The collar joins a drawing robot's removable arm to its driven stub. It must carry the drive without play, yet tip off when a child pulls the arm with about 1 N at the elbow, and go back on by hand.

Distances run outward from the shoulder axis.

- Stub: round head 14.5 mm across, face at 49.05 mm. Behind a 2.6 mm land it narrows to 13 mm at 43.35 mm. A magnet lies 1.1 mm behind the face. Three notches at 120°, one of them lowest, lie outside 6.2 mm radius. They are 4.9 mm wide at the mouth and 2.15 deep, with 45° flanks.
- Arm: an ABS disc 12.5 mm across, from 53.4 to 55.5 mm, with a 1.7 mm slot at the top. It is never to be removed or turned.
- Second magnet: 10 x 3 mm, between the two. A child must never reach it.

The elbow is 48 mm from the joint, and the magnets pull with about 6 N. Make 200,000 a year.

Two sockets back to back, with a closed wall between them, answer both needs. The collar is an ABS moulding, because it must weld to the arm.

The 1 mm web at 49.2 mm separates the stub from the magnet. The magnet drops into a 10.1 mm pocket from the other side, and the arm's disc shuts it in. The disc's seat is 12.2 mm, so 0.3 mm of stock melts in an ultrasonic weld. A small key fits the disc's slot and sets the angle.

On the web stand three dogs, 2 mm high with 45° flanks. They wedge into the notches without play, and ride out when overloaded. The socket opens from 14.9 to 15.6 mm and the head narrows toward its back, so the head can tip out. That takes 6 x 7.25 = 43.5 N mm, or 0.9 N at the elbow.

The outside is 17.5 mm across and steps down to a 15 mm neck.

CAD program (CadQuery, mm):

```python
"""Collar. A closed web parts the stub's socket from the magnet's pocket, which the arm's disc shuts."""

import math
import cadquery as cq

LONG_DRAFT = 0.6
WELD = 0.3  # melt stock of the ultrasonic shear joints, on diameter
COLLAR_AT, COLLAR_STEP, COLLAR_END, COLLAR_D, COLLAR_NECK_D = 43, 50.2, 55.7, 17.5, 15
HEAD_SINK, ARM_HEAD_D = 0.3, 12.5
KEY_W, KEY_R = 1.6, 5.4
MAGNET_D = 10
MAGNET_T = 3
MAGNET_PLAY = 0.1
SKIN = 1
DOGS = 3
DOG_W = 5.2
DOG_L = 2
DOG_FLANK = 45
DOG_R = 6.4
SOCKET_D = 14.9
SOCKET_MOUTH_D = 15.6
WEB_AT = COLLAR_STEP - SKIN
ARM_HEAD_AT = COLLAR_STEP + MAGNET_T + 2 * MAGNET_PLAY


def slope(angle):
    return math.tan(math.radians(angle))


def rib(length, width, root, tip, z, draft=LONG_DRAFT):
    """A drafted block along x at height z, length x width at its tip and larger at its root."""
    more = 2 * (tip - root) * slope(draft)
    return cq.Workplane("YZ", origin=(root, 0, z)).rect(length + more, width + more).extrude(tip - root, taper=draft)


def dogs(length, inner):
    """Three wedges on the collar's web, one of them lowest, from the radius inner outward."""
    tip_w = DOG_W - 2 * length * slope(DOG_FLANK)
    dog = (
        cq.Workplane(cq.Plane((WEB_AT, 0, -inner), (0, -1, 0), (0, 0, -1)))
        .polyline([(-DOG_W / 2, 0), (DOG_W / 2, 0), (tip_w / 2, length), (-tip_w / 2, length)])
        .close()
        .extrude(SOCKET_MOUTH_D / 2 - inner)
    )
    part = dog
    for k in range(1, DOGS):
        part = part.union(dog.rotate((0, 0, 0), (1, 0, 0), 360 * k / DOGS))
    return part


big, neck, seat, pocket = COLLAR_D / 2, COLLAR_NECK_D / 2, (ARM_HEAD_D - WELD) / 2, (MAGNET_D + MAGNET_PLAY) / 2
section = (
    cq.Sketch()
    .polygon([
        (COLLAR_AT, SOCKET_MOUTH_D / 2), (COLLAR_AT, big), (COLLAR_STEP, big - 0.1), (COLLAR_STEP, neck + 0.1),
        (COLLAR_END, neck), (COLLAR_END, seat + 0.3), (COLLAR_END - 0.3, seat), (ARM_HEAD_AT, seat),
        (ARM_HEAD_AT, pocket + 0.3), (ARM_HEAD_AT - 0.3, pocket + 0.03), (COLLAR_STEP, pocket), (COLLAR_STEP, 0),
        (WEB_AT, 0), (WEB_AT, SOCKET_D / 2), (COLLAR_AT, SOCKET_MOUTH_D / 2),
    ])
    .vertices(cq.selectors.NearestToPointSelector((COLLAR_STEP, big, 0)))
    .fillet(0.9)
    .reset()
    .vertices(cq.selectors.NearestToPointSelector((COLLAR_AT, big, 0)))
    .fillet(0.4)
    .reset()
)

result = (
    cq.Workplane("XY")
    .placeSketch(section)
    .revolve(360, (0, 0, 0), (1, 0, 0))
    .union(rib(KEY_W - 0.15, 1.35, ARM_HEAD_AT, COLLAR_END - HEAD_SINK, KEY_R + 0.75))
    .union(dogs(DOG_L, DOG_R))
)
```
